This sheet is stacked 95 mm high to form the twelve teeth of a servo motor's stator. Radii are from the motor axis.

- A rotor 94.8 mm in diameter turns inside at up to 3,000 rpm. Its ten poles give a 250 Hz field.
- Twelve ready-wound closed spools, 30° apart, slide on from outside. Each has a window 14.1 mm wide and fills the tooth from 50.25 to 70.45 mm.
- A separate steel ring then goes on lengthwise. It has twelve seats 14 mm wide, with flat floors at 71.7 mm and mouths at 70.5 mm. The teeth must sit tight in it.
- Peak torque is 70 N m, shared by all teeth.
- The bore must stay round without aligning teeth one by one.
- 12,000 stacks a year.

Spools that enter from outside need parallel, open-ended teeth, yet the bore must be one piece. The sheet is therefore a star: twelve teeth 14 mm wide, joined only at the bore.

The joining bridges are 4 mm long and 0.6 mm thick. That is more than the sheet's 0.5 mm, so they can be punched, and thin enough to saturate and pass little flux from tooth to tooth. Each tooth's foot is flat at 50.2 mm, so the spool stands square on it.

The 96 mm bore leaves a 0.6 mm running gap. The tooth ends lie at 71.73 mm, 0.03 mm beyond the ring's floors, and so press into it. Punched corners are rounded 0.3 mm.

A stack takes 190 sheets, or 2.28 million a year, so they are stamped. M400-50A at 0.5 mm is enough for 250 Hz and needs fewer strokes than thinner steel.

The part in FreeCAD (millimetres):

```python
"""Stator lamination."""

import math
import FreeCAD as App
import Part
from FreeCAD import Vector

SHEET_T = 0.5
SHEET_R = 0.3
SLOTS, STATOR_BORE = 12, 96
TOOTH_W = 14
TOOTH_FOOT = 50.2
TOOTH_END = 71.7
TOOTH_FIT = 0.06
BRIDGE_W = 4
BRIDGE_T = 0.6


def slope(length, angle):
    return length * math.tan(math.radians(angle))


def turn(points, angle):
    rotation = App.Rotation(Vector(0, 0, 1), angle)
    return [rotation.multVec(p) for p in points]


def round_teeth(corners):
    """A closed outline from the corners that belong to the top tooth, which run anticlockwise."""
    return [p for k in range(SLOTS) for p in turn(corners, 360 * k / SLOTS)]


def slot_floor():
    """Corners from the left foot of the top tooth, over the bridge, to the right foot of the next."""
    half = 180 / SLOTS
    foot = turn([Vector(-TOOTH_W / 2, TOOTH_FOOT, 0)], -half)[0]
    right = [
        foot,
        Vector(BRIDGE_W / 2, foot.y + slope(foot.x - BRIDGE_W / 2, half), 0),
        Vector(BRIDGE_W / 2, STATOR_BORE / 2 + BRIDGE_T, 0),
    ]
    return turn(right + [Vector(-p.x, p.y, 0) for p in right[::-1]], half)


def tooth_end(end):
    return [Vector(TOOTH_W / 2, end, 0), Vector(-TOOTH_W / 2, end, 0)]


def rounded_outline(corners):
    arcs = []
    for i, corner in enumerate(corners):
        back = (corners[i - 1] - corner).normalize()
        ahead = (corners[(i + 1) % len(corners)] - corner).normalize()
        half = back.getAngle(ahead) / 2
        inward = (back + ahead).normalize()
        setback = SHEET_R / math.tan(half)
        arcs.append((
            corner + back * setback,
            corner + inward * (SHEET_R / math.sin(half) - SHEET_R),
            corner + ahead * setback,
        ))

    edges = []
    for arc, following in zip(arcs, arcs[1:] + arcs[:1]):
        edges.append(Part.Arc(*arc).toShape())
        edges.append(Part.LineSegment(arc[2], following[0]).toShape())
    return Part.Face(Part.Wire(edges))


outline = rounded_outline(round_teeth(tooth_end(TOOTH_END + TOOTH_FIT / 2) + slot_floor()))
lamination = outline.extrude(Vector(0, 0, SHEET_T))
lamination = lamination.cut(Part.makeCylinder(STATOR_BORE / 2, SHEET_T))

result = lamination
Part.show(result)
```
